Cover for the joint drive and electronics on a left leg link; thigh and shank use the same one. The datum is the joint axis and the link plate's inner face.
- The plate is 12 mm thick, and 16 mm from 54 mm down. Its edge has a 52.15 mm radius at the axis, and 13.15 mm at ±17 mm, 232 mm down. Its M3 flank threads are 85 and 205 mm down, 8 mm out.
- The encoder board, 74 mm wide, stands 83.6 mm out on the axis. A driver board, 58 × 104 mm, is centred 114 mm down. Both must be open to inspection with the shell on.
- A separate face plate covers the outside, on screws at ±32 mm, 54 mm down, and at 226 mm down.
- A 32 mm wide bar leaves at the lower end, 12 to 32 mm out.
- Cables: a 22 mm boot in the rear flank, 85 mm down and 61 mm out; a 10 mm grommet in the lower end, 10 mm to the rear and 47.3 mm out. The shell must lift off over the lower cable, which is up to 7 mm thick.
- On the shank a neighbour passes 61 mm from the axis, over the top and behind. With the knee fully bent it reaches 28 mm below the axis.
- 240 a year.

The shell is a deep, thin tray that takes knocks but no load, which suits moulded ABS with 2.5 mm walls. Its walls follow the link plate and lean in by 1° so that it leaves the mould. The lean eats into the play: with plain walls, 0.35 mm at the open edge would shrink to 0.07 mm at the plate's outer face, 16 mm out, and to 0.14 mm at the top, where the plate is 12 mm thick. ABS shrinks by 0.4 to 0.7%, so over 303 mm the length can miss by 0.45 mm either way, and such a shell could jam on the plate. The walls' inside is therefore cut back by 0.4 mm from the open edge to 17 mm out, which leaves them 2.1 mm thick there. The play is then 0.47 mm at the plate's outer face and 0.54 mm at the top, so the shell goes on even if the whole miss falls at one end. At the flank screws the gap is about 0.6 mm; the thin walls give that much as the screws draw them in. Round the axis, at 55 mm radius, it clears the passing neighbour by 6 mm. Behind, the straight flank stands out beyond that radius, and with the knee fully bent just over 1.5 mm is left.

It is 84 mm high. The outside has an 80 mm round window over the encoder, joined to a 44 mm wide slot down to the driver board, so both can be inspected once the face plate is off. Three posts inside take the plate's screws.

At the lower end an open notch lets the bar out. A 7.4 mm slot joins the notch to the grommet's hole, so the shell lifts off over the cable. Notch and slot widen toward the open side by 4° a side, which lets the mould's halves close on each other there.

The flank screw holes and both cable holes lie across the pull. They are drilled afterwards, which saves slides in the mould.

The part in build123d (millimetres):

```python
"""Left housing shell."""

import functools
import math
from build123d import *

SHELL_R, SHELL_END, SHELL_TIP, SHELL_H, SHELL_BACK_R, SHELL_KINK, SHELL_WALL = 55, -248, (17, 16), 84, 750, -60, 2.5
FACE_T = 3
CAP_H = 93
DRAFT = 1  # degrees on the walls of the mouldings
FACE_SCREWS, SHELL_SCREW_YS = [(-32, -54), (32, -54), (0, -226)], (-85, -205)
INLET = (-85, 61)
INLET_D = 22
OUTLET, OUTLET_D, OUTLET_SLOT = (10, 47.3), 10, 7.4  # x and z in its lower end
LINK_T = 12
LINK_RAIL = 16
SLIDER_W = 32
SLIDER_T = 20
NOTCH_H = LINK_T + SLIDER_T + 0.6
RELIEF, RELIEF_H = 0.4, LINK_RAIL + 1  # cut from the walls' inside round the link plate, so that shrinkage can't jam the shell
CLEAR = {3: 3.4, 4: 4.5, 5: 5.5, 6: 6.6, 8: 9, 10: 11, 16: 17.5}
HANDS = {1: "Left", -1: "Right"}


def polar(r, angle):
    return r * math.cos(math.radians(angle)), r * math.sin(math.radians(angle))


def spots(way, level, points):
    """Places on the face that looks along way ("+X" to "-Z") at that level; points give the other two coordinates."""
    k = "XYZ".index(way[1])
    normal = [float(way[0] + "1") * (i == k) for i in range(3)]
    return [Location(Plane((*p[:k], level, *p[k:]), x_dir=(0, 1, 0) if k == 0 else (1, 0, 0), z_dir=normal)) for p in points]


def turned(profile):
    """A solid of revolution about z from its (r, z) corners."""
    with BuildPart() as part:
        with BuildSketch(Plane.XZ):
            with BuildLine():
                Polyline(*profile, close=True)
            make_face()
        revolve(axis=Axis.Z)
    return part.part


def sink(places, profile):
    """Cuts a stepped hole, given by its (r, z) corners below the face, at each place."""
    tool = turned([(0, 0), *profile, *([(0, profile[-1][1])] if profile[-1][0] else [])])
    add([place * tool for place in places], mode=Mode.SUBTRACT)


def drill(places, d, depth, head=None):
    """Plain holes; head is a counterbore's diameter and depth."""
    mouth = [(head[0] / 2, 0), (head[0] / 2, -head[1]), (d / 2, -head[1])] if head else [(d / 2, 0)]
    sink(places, [*mouth, (d / 2, -depth)])


def lean(height):
    """How far a moulded wall draws in."""
    return height * math.tan(math.radians(DRAFT))


def rounded(corners, radius):
    """A polygon with rounded corners; a third number is that corner's own radius."""
    with BuildSketch() as sketch:
        with BuildLine():
            Polyline(*[c[:2] for c in corners], close=True)
        make_face()
        for c in corners:
            if r := (c[2] if len(c) > 2 else radius):
                fillet(sketch.vertices().sort_by_distance((*c[:2], 0))[0], r)
    return sketch.sketch


def hull(circles):
    """The outline drawn tight round circles (x, y, r), given anticlockwise."""
    ways = []
    for (x0, y0, r0), (x1, y1, r1) in zip(circles, circles[1:] + circles[:1]):
        ways.append(math.degrees(math.atan2(y1 - y0, x1 - x0) - math.acos((r0 - r1) / math.hypot(x1 - x0, y1 - y0))))
    on = lambda c, angle: Vector(c[:2]) + Vector(polar(c[2], angle))
    with BuildSketch() as sketch:
        with BuildLine():
            for k, c in enumerate(circles):
                ThreePointArc(on(c, ways[k - 1]), on(c, ways[k - 1] + (ways[k] - ways[k - 1]) % 360 / 2), on(c, ways[k]))
                Line(on(c, ways[k]), on(circles[(k + 1) % len(circles)], ways[k]))
        make_face()
    return sketch.sketch


def prism(sketch, plane, low, high, mode=Mode.ADD):
    """Extrudes a sketch between two levels of a plane."""
    extrude(plane.offset(low) * sketch, amount=high - low, dir=plane.z_dir, mode=mode)


def link_outline(inset):
    x, r = SHELL_TIP
    return hull([(0, 0, SHELL_R - inset), (-x, SHELL_END + r, r - inset), (x, SHELL_END + r, r - inset)])


def flank(side, y, z):
    """A place on one of the housing's flanks, square to its wall, with x up the link."""
    x, r = SHELL_TIP
    slope = math.atan2(x, -SHELL_END - r) - math.asin((SHELL_R - r) / math.hypot(x, SHELL_END + r))
    reach = (SHELL_R - lean(z) - y * math.sin(slope)) / math.cos(slope)
    return Location(Plane((side * reach, y, z), x_dir=(-side * math.sin(slope), math.cos(slope), 0), z_dir=(side * math.cos(slope), math.sin(slope), lean(1))))


def shell_screws(inset=0):
    return [flank(s, y, LINK_RAIL / 2) * Pos(0, 0, -inset) for y in SHELL_SCREW_YS for s in HANDS]


def housing_back(drop, margin=1):
    """All that lies under the housing's back, which falls away toward its lower end."""
    top, radius, front, end = SHELL_H - drop, SHELL_BACK_R - drop, SHELL_R + margin, SHELL_END - margin
    low = top - radius + math.sqrt(radius ** 2 - (end - SHELL_KINK) ** 2)
    with BuildPart() as back:
        with BuildSketch(Plane.YZ):
            with BuildLine():
                Polyline((end, low), (end, 0), (front, 0), (front, top), (SHELL_KINK, top))
                TangentArc((SHELL_KINK, top), (end, low), tangent=(-1, 0))
            make_face()
        extrude(amount=front, both=True)
    return back.part


@functools.cache
def crown(inset, drop, edge):
    """The housing's body: the link's outline, with draft, under its back."""
    with BuildPart() as body:
        extrude(link_outline(inset), amount=CAP_H, dir=(0, 0, 1), taper=DRAFT)
        add(housing_back(drop), mode=Mode.INTERSECT)
        fillet([e for e in body.edges() if e.bounding_box().min.Z > 1 and abs(e.center().Y - SHELL_KINK) + abs(e.center().X) > 1], edge)
    return body.part


def shell_room():
    return crown(SHELL_WALL, SHELL_WALL, 4.5)


def face_screws():
    """Seats of the face's screws."""
    fall = lambda y: SHELL_BACK_R - math.sqrt(SHELL_BACK_R ** 2 - max(SHELL_KINK - y, 0) ** 2)
    return [Pos(x, y, round(SHELL_H + FACE_T - 0.9 - fall(y), 1)) for x, y in FACE_SCREWS]


def bar_notch():
    """Lets the sliding bar out at the housing's lower end."""
    half, foot = SLIDER_W / 2 + 0.6, SLIDER_W / 2 + 0.6 + lean(4 * NOTCH_H)
    with BuildPart() as notch:
        prism(rounded([(-foot, 0), (foot, 0), (half, NOTCH_H), (-half, NOTCH_H)], 0), Plane.XZ, -SHELL_END - 6, 4 - SHELL_END)
    return notch.part


def outlet_slot():
    """Joins the cable's outlet to the notch, so that the housing comes off over the cable."""
    top = OUTLET[1] - 3
    half, foot = OUTLET_SLOT / 2, OUTLET_SLOT / 2 + lean(4 * top)
    with BuildPart() as slot:
        prism(Pos(OUTLET[0], 0) * rounded([(-foot, 0), (foot, 0), (half, top), (-half, top)], 0), Plane.XZ, -SHELL_END - 6, 4 - SHELL_END)
    return slot.part


def shell_moulding():
    with BuildPart() as shell:
        add(crown(0, 0, 7))
        add(shell_room(), mode=Mode.SUBTRACT)
        extrude(link_outline(SHELL_WALL - RELIEF), amount=RELIEF_H, dir=(0, 0, 1), taper=DRAFT, mode=Mode.SUBTRACT)
        add([seat_ * turned([(0, -3.2), (3.3, -3.2), (3, -11), (0, -11)]) for seat_ in face_screws()])
        with BuildSketch(Plane.XY.offset(SHELL_H / 2)):  # window to the encoder and the driver
            Circle(40)
            with Locations((0, -86)):
                SlotOverall(172, 44, rotation=90)
        extrude(amount=SHELL_H, mode=Mode.SUBTRACT)
        add([bar_notch(), outlet_slot()], mode=Mode.SUBTRACT)
        drill(face_screws(), 2.3, 12)
    return shell.part


hand = 1

with BuildPart() as shell:
    add(shell_moulding())
    drill(shell_screws(-0.5), CLEAR[3], SHELL_WALL + 1)
    drill(spots("-Y", SHELL_END, [OUTLET]), OUTLET_D, 8)
    drill([flank(1, *INLET) * Pos(0, 0, 0.5)], INLET_D, SHELL_WALL + 1)

result = shell.part if hand > 0 else mirror(shell.part, Plane.YZ)
```
